Inside a 10 Gb/s cable plug, two foil-wrapped wire pairs are soldered to a small circuit board. The joints need protection from handling and vibration, and the pairs must keep their shape up to the pads.

Datum, mm: x along the board, y from its middle, height from the board's soldered face.

- Board: 11 wide, x 14…34.9; a 9.2 wide tongue goes on to x 44.3. At x 28 a notch of radius 1, for a key of the housing, cuts each edge back to y ±4.5.
- Pairs: flat on the board at y ±2.4, each 1.7 wide and 0.9 high. The foil ends at x 26.5; bare 0.25 wires at 0.8 pitch end on their pads at x 29.
- Room: posts of the housing stand at x 19.1…20.9 and 31.1…32.9, from y ±4.6 outward. Stay within 2.7 of the face, where the posts widen.
- The part may not disturb solder, foil or the pairs' foamed insulation, nor conduct.
- The cable's pull is taken elsewhere.
- 0–70 °C; 400,000 a year.

Soldered wires and foamed insulation do not stand the pressure of normal injection moulding. I use a clear TPE hot melt, moulded at low pressure straight onto the board, whose face is the tool's parting. It flows round each pair and needs no fastening, and the joints stay visible.

The block runs from x 21 to 33. That grips 5.5 mm of foil, buries the bare wires and their joints, and goes 4 mm past the last of them. It is 8.6 wide, which leaves 0.3 to the housing's posts, and 2.0 high, so 1.1 of material covers the pairs.

The sides draw at 3 degrees and the corners have a 0.4 radius, so the tool lifts off without pulling on the board. The pairs leave through the rear face, where the tool shuts on each of them. At x 28 only 0.2 of the board's face is left between the block and each notch, so pins in the tool fill the notches and keep the melt out.

The part in CadQuery (millimetres):

```python
"""Pair former. Hot melt, moulded on the board: it grips the pairs' foil and buries the solder joints.
The board's soldered face lies at z = -3.25, and heights from it run toward -z"""

import cadquery as cq

CARD_T = 1.0
CARD_Z = -2.25
CORNER_R = 0.4
SHUT_DRAFT = 3
BOARD_X = 14.0
PAIR_W, PAIR_T, PAIR_Y, WIRE_D, WIRE_PITCH, FOIL_X, WIRE_X = 1.7, 0.9, 2.4, 0.25, 0.8, 26.5, 29.0
FORMER_X, FORMER_W, FORMER_H = (21.0, 33.0), 8.6, 2.0


def make_cable_pairs():
    """The stripped end of the bought cable: two foil-wrapped pairs, with conductors and drains on the board's pads.
    One plug's transmit pair is the other's receive pair"""
    face = CARD_Z - CARD_T
    pairs = (
        cq.Workplane("YZ", origin=(BOARD_X, PAIR_Y, face - PAIR_T / 2))
        .slot2D(PAIR_W, PAIR_T)
        .extrude(FOIL_X - BOARD_X)
    )
    for start, end in ((-0.5, -0.5), (0.5, 0.5), (-1, -1.5)):  # two conductors and the drain, in pitches from the pair's middle
        wire = (
            cq.Workplane("YZ", origin=(FOIL_X, PAIR_Y + start * WIRE_PITCH, face - PAIR_T / 2))
            .circle(WIRE_D / 2)
            .workplane(offset=WIRE_PITCH)
            .center((end - start) * WIRE_PITCH, (PAIR_T - WIRE_D) / 2)
            .circle(WIRE_D / 2)
            .workplane(offset=WIRE_X - FOIL_X - WIRE_PITCH)
            .circle(WIRE_D / 2)
            .loft(ruled=True)
        )
        pairs = pairs.union(wire)
    return pairs.mirror("XZ", union=True)


pairs = make_cable_pairs()
plan = cq.Sketch().rect(FORMER_X[1] - FORMER_X[0], FORMER_W).vertices().fillet(CORNER_R)
former = (
    cq.Workplane("XY", origin=(sum(FORMER_X) / 2, 0, CARD_Z - CARD_T))
    .placeSketch(plan)
    .extrude(-FORMER_H, taper=SHUT_DRAFT)
    .cut(pairs)
)

result = former
```
